- Soft chin of a 250 g quadcopter: the nose lands on it and knocks against it.
- Datum: axis of a 3.6 mm round standoff that runs across the craft. x aft, z up, y along the axis from mid-length, in mm.
- The bumper slides on from one end and must stay put without play.
- Two side plates fill |y| 9.5 to 11.5. Their chins have corners near (4.7, -1.2), (0.7, -2.9), (-2.0, -1.6), (-3.1, 2.0) and (1.9, 2.4), and continue up and aft. Their lower edges need cover.
- Behind: a plate edge at x 4.9, z 0.7 to 2.3.
- Owners may fit a receiver with a T antenna, 1.6 thick. It should lie across the nose, with its lead leaving from the middle.
- Grass, concrete, cold mornings. 6,000 a year.

TPU takes repeated knocks without cracking and stretches enough to grip. The standoff's bore is 3.4 mm on a 3.6 mm bar, so the bumper holds by its own squeeze and needs no fastener.

The body is one profile, about 10 mm long and 10.8 mm high, carried 24 mm across. Its underside lies 4.2 mm below the standoff's axis, which leaves about 1.3 mm of TPU under the lowest point of the side plates' chins. Outside |y| 9.5 the profile is pocketed to the chin's shape with about 0.2 mm of play. The rim left round each pocket stands 0.5 mm proud of the plate's outer face.

Two ears rise at the sides, each with a 1.4 mm eye that grips a T antenna. Between them a notch 14 mm wide lets the lead out.

Bores, eyes and pockets all run across the craft, so a mould opening sideways forms them. Only the notch is trapped, and one slide from above makes it. Printing would need no tool, but is slow at this volume.

CAD program (CadQuery, mm):

```python
"""Nose bumper. Axes run as in the brief, but the standoff's axis lies at x -45.2, z 4.2 (CROSS_CHIN), not at the origin."""

import math

import cadquery as cq

CAGE_W = 19  # between the side plates
SIDES = (-1, 1)
STANDOFF_D = 3.6
CROSS_CHIN = (-45.2, 4.2)
SOFT_GRIP = 0.1
BUMPER_W, BUMPER_NOTCH_W, BUMPER_NOTCH_Z = 24, 14, 7.4
DIPOLE, DIPOLE_D = (-46.4, 8.6), 1.6  # the bumper's empty eyes, for a receiver with a T antenna
UP = (True, True, False)


def outline(plane, corners):
    """A closed wire on the workplane through corners (x, y, radius)."""
    points = [cq.Vector(x, y, 0) for x, y, _ in corners]
    for i, (x, y, radius) in enumerate(corners):
        corner = points[i]
        back = (points[i - 1] - corner).normalized()
        ahead = (points[(i + 1) % len(points)] - corner).normalized()
        half = math.acos(back.dot(ahead)) / 2
        start = corner + back * (radius / math.tan(half))
        end = corner + ahead * (radius / math.tan(half))
        plane = plane.lineTo(start.x, start.y) if i else plane.moveTo(start.x, start.y)
        if radius:
            middle = corner + (back + ahead).normalized() * (radius / math.sin(half) - radius)
            plane = plane.threePointArc((middle.x, middle.y), (end.x, end.y))
    return plane.close()


profile = [(-46.8, 0, 0.8), (-41.5, 0, 1), (-40.4, 2, 0.4), (-41.2, 6.6, 1), (-44, 10.8, 1), (-48.6, 10.8, 1), (-50.6, 6.6, 1.5)]
bumper = (
    outline(cq.Workplane("XZ"), profile)
    .pushPoints([CROSS_CHIN])
    .circle(STANDOFF_D / 2 - SOFT_GRIP)
    .pushPoints([DIPOLE])
    .circle(DIPOLE_D / 2 - SOFT_GRIP)
    .extrude(BUMPER_W / 2, both=True)
)
pocket = [(-38, 2.9, 0), (-40.5, 2.8, 3), (-44.5, 1.1, 2), (-47.4, 2.4, 1.5), (-48.6, 6.4, 0.6), (-43.5, 6.8, 0.8), (-43.5, 12, 0), (-38, 12, 0)]  # takes the side plate's chin
for side in SIDES:
    plane = cq.Workplane("XZ").workplane(offset=side * CAGE_W / 2)
    bumper = bumper.cut(outline(plane, pocket).extrude(side * BUMPER_W))
notch = cq.Workplane("XY").box(20, BUMPER_NOTCH_W, 10, centered=UP)
bumper = bumper.cut(notch.translate((CROSS_CHIN[0], 0, BUMPER_NOTCH_Z)))

result = bumper
```
